Under each arm of a toy camera quadcopter a lamp cover must spread the light of three LEDs, spaced 8 mm apart, so that the pilot sees a glowing patch from below. From the middle of its seat, the arm offers a round-ended recess of 34.3 x 10.9 mm (its wall, up to 1.4 mm high, stands only round the 2.4 mm nearest the craft's centre; the rest of the seat is open at the sides), a 22 x 7.6 mm light window and two 1.8 mm holes at ±13.5 mm along the arm, 1.5 mm deep; the lamp board lies directly above them, 0.8 mm thick, with 3.2 mm openings over the holes. The cover meets dust, fingers and hard landings, is never removed, and 200,000 are needed a year.

Since the cover never comes off, it needs no screws. Two 1.6 mm pegs pass through the holes and are heat-staked into heads of 2.8 mm, 0.8 mm high. The heads sit in the openings of the lamp board and end level with its top.

Polycarbonate takes knocks and passes light, and a frosted surface spreads it. The lens is a hollow blister, 34 x 10.6 mm, which leaves 0.15 mm to the recess's wall at the inner end. Its wall is 1.0 mm and its sides lean 6 degrees, so it leaves the mould easily.

The face is 3.6 mm below the seat at the middle and slopes by 3 degrees along the arm. Its edge is rounded by 2.6 mm, so fingers meet no sharp corner. The mould parts at the rim and is fed at one end, away from the light window.

The part in CadQuery (millimetres):

```python
"""Arm lens, as staked in place: z = 0 is its seat, and +x runs outward along the arm. The part to mould, with straight pegs, has staked = False."""

import math
import cadquery as cq

WALL = 0.9
LENS_L = 34
LENS_W = 10.6
LENS_SEAT = -6.5
LENS_DEPTH, LENS_TILT, LENS_WALL = 3.6, 3, 1.0
LENS_PEG_X = 13.5
PEG_D = 1.6
STAKE_D = 2.8
STAKE_H = 0.8
STRIP_Z = LENS_SEAT + WALL + 0.6


def tan(degrees):
    return math.tan(math.radians(degrees))


LENS_PEGS = [(side * LENS_PEG_X, 0) for side in (1, -1)]


def lens_body(inset):
    seat = cq.Plane(origin=(0, 0, 0), xDir=(1, 0, 0), normal=(0, 0, -1))
    floor = cq.Plane(origin=(0, 0, inset - LENS_DEPTH), xDir=(1, 0, tan(LENS_TILT)), normal=(-tan(LENS_TILT), 0, 1))
    below = cq.Workplane(floor).rect(2 * LENS_L, 2 * LENS_W).extrude(-10)
    return (
        cq.Workplane(seat)
        .slot2D(LENS_L - 2 * inset, LENS_W - 2 * inset)
        .extrude(7, taper=6)
        .cut(below)
        .faces("<Z")
        .edges()
        .fillet(2.6 - inset)
    )


def peg_ends(pegs, z, staked):
    """The pegs above their holes: staked to heads, or as moulded with the same volume."""
    d, h = (STAKE_D, STAKE_H) if staked else (PEG_D, STAKE_H * (STAKE_D / PEG_D) ** 2)
    return cq.Workplane("XY", origin=(0, 0, z)).pushPoints(pegs).circle(d / 2).extrude(h)


staked = True

lens = lens_body(0).cut(lens_body(LENS_WALL))
for x, y in LENS_PEGS:
    z0 = x * tan(LENS_TILT) - LENS_DEPTH + 0.7
    peg = cq.Workplane("XY", origin=(x, y, z0)).circle(PEG_D / 2).extrude(STRIP_Z - LENS_SEAT - z0)
    lens = lens.union(peg)
lens = lens.union(peg_ends(LENS_PEGS, STRIP_Z - LENS_SEAT, staked))

result = lens
```
